- Drives the output wheel of a servo: the most heavily loaded pinion in the train.
- Turns on a pin, Ø1.49 mm, which is itself loose by 0.01 in its bushes. Datum: the end of the gear below it on that pin, z 0; mm. A bush closes the space at z 6.7.
- Output wheel 11.25 away: steel, 34 teeth, module 0.5, 20°, shifted inward by 0.35 modules, up to z 4.2. Ratio 34 to 11.
- Driven by a steel wheel, bore 5.70, z 4.65 to 6.55, joined to it for good; 0.74 N m at stall.
- Another wheel turns on an axis 9.0 away. Its rim comes within 1.5 of the pin's axis, with its top at z -0.1; inside the rim, a drum 10.6 across rises to z 2.9. Gears float 0.15.
- Pressing can close the bore by 0.01; it can't be finished after hardening.
- 30,000 a year.

Tooth force settles the material. At the output mesh it is up to 0.74 / 0.00275 = 269 N on 3.5 of full width, which bends the teeth at roughly 510 MPa. Case-hardened 16MnCr5 bears that.

The neighbouring wheel runs right under this pinion. If the teeth went down to the end face, float could bring them against it. So the pinion stands on a small thrust hub, 0.3 high and 2.4 across at its end, which leaves 0.45 between the teeth and that wheel as drawn, and 0.25 when float brings them closest.

Above the hub come 4.3 of full teeth, 6.7 across, and then a spigot 2.0 long, where the teeth are turned down to 5.73. It presses into the wheel's 5.70 bore.

Shifting the 11 teeth outward by 0.35 modules avoids most of the undercut. The bore is broached to 1.51 before hardening, wide enough to run free on the pin after pressing.

CAD program (CadQuery, mm):

```python
"""Third pinion, drawn spigot down from z 0: the brief's z is 6.65 less the z here."""

from math import acos, cos, pi, radians, sin, tan
import cadquery as cq

BREAK = 0.15
FINE_BREAK = 0.1
CLOSE_PLAY = 0.05
PRESSURE_ANGLE, BACKLASH = 20, 0.02  # off each hobbed gear
STUB = 0.85  # the pinions' tips keep a land of half a module, and each mesh a contact ratio over 1.3
PINION_3 = (0.5, 11, 0.35, STUB)  # module, count, shift, addendum


def tip_d(teeth):
    module, count, shift, addendum = teeth
    return module * (count + 2 * (addendum + shift))


PIN_BORE = 1.5
BUSH_L = 2.3
DECK_BUSH_Z = 20.9
SPIGOT_PRESS, BORE_CLOSURE = 0.03, 0.01
PINION_BORE = PIN_BORE + BORE_CLOSURE  # the pressed wheel closes the bore under its spigot, and the pin still runs free there
PINION_1_Z, PINION_1_L = DECK_BUSH_Z + BUSH_L + CLOSE_PLAY, 2.75
PINION_3_Z, PINION_3_L = PINION_1_Z + PINION_1_L + CLOSE_PLAY, 6.6
THRUST_D, THRUST_H = 2.4, 0.3  # the third pinion stands on this hub, with its teeth above the second wheel
WHEEL_3_Z, WHEEL_3_BORE = 30.65, 5.7


def polar(radius, angle):
    return radius * cos(angle), radius * sin(angle)


def tooth_gaps(teeth, length, backlash=BACKLASH):
    """What the hob takes from a blank: involute flanks and round roots, with a tooth on +x."""
    module, count, shift, _ = teeth
    alpha, pitch_r = radians(PRESSURE_ANGLE), module * count / 2
    base_r, root_r = pitch_r * cos(alpha), pitch_r + module * (shift - 1.25)
    thickness = module * (pi / 2 + 2 * shift * tan(alpha)) - backlash

    def half_gap(radius):
        roll = acos(min(base_r / radius, 1))
        return pi / count - thickness / (2 * pitch_r) - (tan(alpha) - alpha) + (tan(roll) - roll)

    radii = [root_r + module * rise for rise in (0.25, 0.7, 1.2, 1.8, 2.3)]
    left, right = ([polar(r, side * half_gap(r)) for r in radii] for side in (1, -1))
    gap = (
        cq.Workplane("XY")
        .moveTo(*left[0])
        .spline(left[1:], includeCurrent=True)
        .lineTo(radii[-1] + module, 0)
        .lineTo(*right[-1])
        .spline(right[-2::-1], includeCurrent=True)
        .threePointArc((root_r, 0), left[0])
        .close()
        .extrude(length)
        .val()
    )
    return (
        cq.Workplane("XY")
        .polarArray(0, 180 / count, 360, count)
        .eachpoint(lambda loc: gap.moved(loc))
    )


def pinion_profile(teeth, length, spigot, spigot_l, hub):
    """A pinion's blank, spigot down; hub is the height of a thrust hub beyond the teeth."""
    inner, seat, tip, end = PINION_BORE / 2, (spigot + SPIGOT_PRESS) / 2, tip_d(teeth) / 2, length - hub
    return [(inner + FINE_BREAK, 0), (seat - BREAK, 0), (seat, BREAK), (seat, spigot_l), (tip, spigot_l), (tip, end - BREAK),
            (tip - BREAK, end), (THRUST_D / 2 + hub, end), (THRUST_D / 2, length),
            (inner + FINE_BREAK, length), (inner, length - FINE_BREAK), (inner, FINE_BREAK)]


profile = pinion_profile(PINION_3, PINION_3_L, WHEEL_3_BORE, PINION_3_Z + PINION_3_L - WHEEL_3_Z, THRUST_H)

result = (
    cq.Workplane("XZ")
    .polyline(profile)
    .close()
    .revolve(360, (0, 0, 0), (0, 1, 0))
    .cut(tooth_gaps(PINION_3, PINION_3_L))
)
```
